A clamp spindle presses a sheet flange against this part, which hangs under a bracket on a portable jig. Ten a year.

Origin: the bracket's M8 screw, at the part's upper seat. x points to the jig's short rail, y to its middle, z up.

- The seat carries a shim pack, 36 mm along x and 18 mm wide. The M8 × 20 screw comes from below into the bracket. It must reach through the 5 mm pack and at least 5 mm into the thread there. Two 6 mm dowels at x ±11 reach down 9 mm with the full pack, and up to 10.75 mm with shims taken out.
- The spindle's axis meets the flange at (−26.0, −0.7, −62.3). The force is 1 kN in the direction (−0.465, 0.139, 0.874), and the contact face must be square to it.
- The spindle's pad is 16 mm across.
- Other screws' heads begin at x −58.
- The bracket is 36 mm wide along x.

The contact lies 62 mm below the seat and 26 mm to one side, so the part is an L: a plate 60 × 24 × 15 mm with a leg 22 mm wide going down at its end. It is milled from 7075-T6, which keeps a long block light.

The leg's end is cut at the compound angle, square to the spindle, so that the flange isn't pushed sideways. The 16 mm pad overlaps the leg's inner edge by about 1 mm.

The load bends the plate most where it leaves the shim pack beside the leg, by about 33 N m: 33,000 / (24 × 15² / 6) = 37 MPa. Stiffness and landing width set its size, not strength.

The M8 head is sunk 10 mm into the 15 mm plate. That leaves 5 mm under it, and the 20 mm screw reaches 10 mm into the bracket through the full pack. The dowel holes are reamed through for a slip fit. A 5 mm radius fills the inside corner.

The part in FreeCAD (millimetres):

```python
"""Near rest block."""

import FreeCAD as App
import Part
from FreeCAD import Vector
from math import cos, radians, sin

FRAME_L = 564
END_Y = FRAME_L / 2
PITCH = 11
HEAVY_CLEAR, HEAVY_SINK, HEAVY_SINK_DEPTH = 8.4, 14, 10
DOWEL = 6
OFF_SIZE = 0.02  # a seat is so much under size for a pressed pin or key, and over it for a slip fit
DOWEL_SLIP = DOWEL + OFF_SIZE
LEAD_IN = 0.3
LEAVES = {"Spacer": 3.25, "Coarse shim": 1, "Thick shim": 0.5, "Thin shim": 0.25}  # up to 1.75 comes out, in steps of 0.25
PACK = sum(LEAVES.values())
INSIDE_R = 5  # left by the cutter
TILT = 28  # of the pins, the angled clamps and the rest faces
ANGLED_AT, SPLAY = Vector(-87, 241, -89), 8
ANGLED_LEVER = Vector(sin(radians(TILT)) * cos(radians(SPLAY)), sin(radians(SPLAY)), -cos(radians(TILT)) * cos(radians(SPLAY)))
ANGLED_ARM = Vector(-sin(radians(TILT)) * sin(radians(SPLAY)), cos(radians(SPLAY)), cos(radians(TILT)) * sin(radians(SPLAY)))
SPINDLE_X = 104
PAD_Z = -7.5
PANEL, PAD_SQUEEZE = 2, 0.5  # the sheets that lie between pad and rest squeeze the rubber to about 500 N
REST_X, REST_W = -72, 36
REST_PAD_T = 8
REST_BAR_L, REST_BAR_H, REST_GAP = 39, 20, 1
REST_H = 29
REST_FOOT_ROW = 20
REST_HEEL = Vector(REST_X, END_Y + REST_BAR_L + REST_GAP, REST_PAD_T + REST_BAR_H - REST_H)
REST_TOP = REST_HEEL + Vector(0, REST_FOOT_ROW, -PACK)
REST_BLOCK_W, REST_BLOCK_L, REST_BLOCK_T, REST_LEG, REST_BLANK_H = 24, 60, 15, 22, 80

REST_FACE = App.Placement(
    ANGLED_AT - REST_TOP + ANGLED_ARM * SPINDLE_X + ANGLED_LEVER * (PAD_Z + PAD_SQUEEZE - PANEL),
    App.Rotation(Vector(0, 0, 1), ANGLED_LEVER),
)  # square to the spindle


def profile(width, *corners):
    """A side outline in XZ, drawn out to a width about that plane."""
    left, inner, right, bottom, under = corners
    y = -width / 2
    outline = Part.makePolygon([
        Vector(inner + INSIDE_R, y, under),
        Vector(right, y, under),
        Vector(right, y, 0),
        Vector(left, y, 0),
        Vector(left, y, bottom),
        Vector(inner, y, bottom),
        Vector(inner, y, under - INSIDE_R),
    ])
    bend = INSIDE_R * (1 - cos(radians(45)))
    corner = Part.Arc(
        Vector(inner, y, under - INSIDE_R),
        Vector(inner + bend, y, under - bend),
        Vector(inner + INSIDE_R, y, under),
    )
    side = Part.Face(Part.Wire(outline.Edges + [corner.toShape()]))
    return side.extrude(Vector(0, width, 0))


def counterbored(block, x):
    """The screw's hole, with its head in the underside."""
    at = Vector(x, 0, -REST_BLOCK_T)
    block = block.cut(Part.makeCylinder(HEAVY_CLEAR / 2, REST_BLOCK_T, at))
    return block.cut(Part.makeCylinder(HEAVY_SINK / 2, HEAVY_SINK_DEPTH, at))


def reamed(block, x):
    """A dowel's hole, with a lead-in at both ends."""
    r = DOWEL_SLIP / 2
    at = Vector(x, 0, -REST_BLOCK_T)
    block = block.cut(Part.makeCylinder(r, REST_BLOCK_T, at))
    block = block.cut(Part.makeCone(r + LEAD_IN, r, LEAD_IN, at))
    return block.cut(Part.makeCone(r, r + LEAD_IN, LEAD_IN, Vector(x, 0, -LEAD_IN)))


def make_far_rest_block():
    right = REST_W / 2
    left = right - REST_BLOCK_L
    block = profile(REST_BLOCK_W, left, left + REST_LEG, right, -REST_BLANK_H, -REST_BLOCK_T)
    waste = Part.makeBox(200, 200, 100, Vector(-100, -100, 0))
    block = block.cut(waste.transformed(REST_FACE.toMatrix()))
    block = counterbored(block, 0)
    for x in (-PITCH, PITCH):
        block = reamed(block, x)
    return block


piece = make_far_rest_block()

result = piece.mirror(Vector(0, 0, 0), Vector(0, 1, 0))
Part.show(result)
```
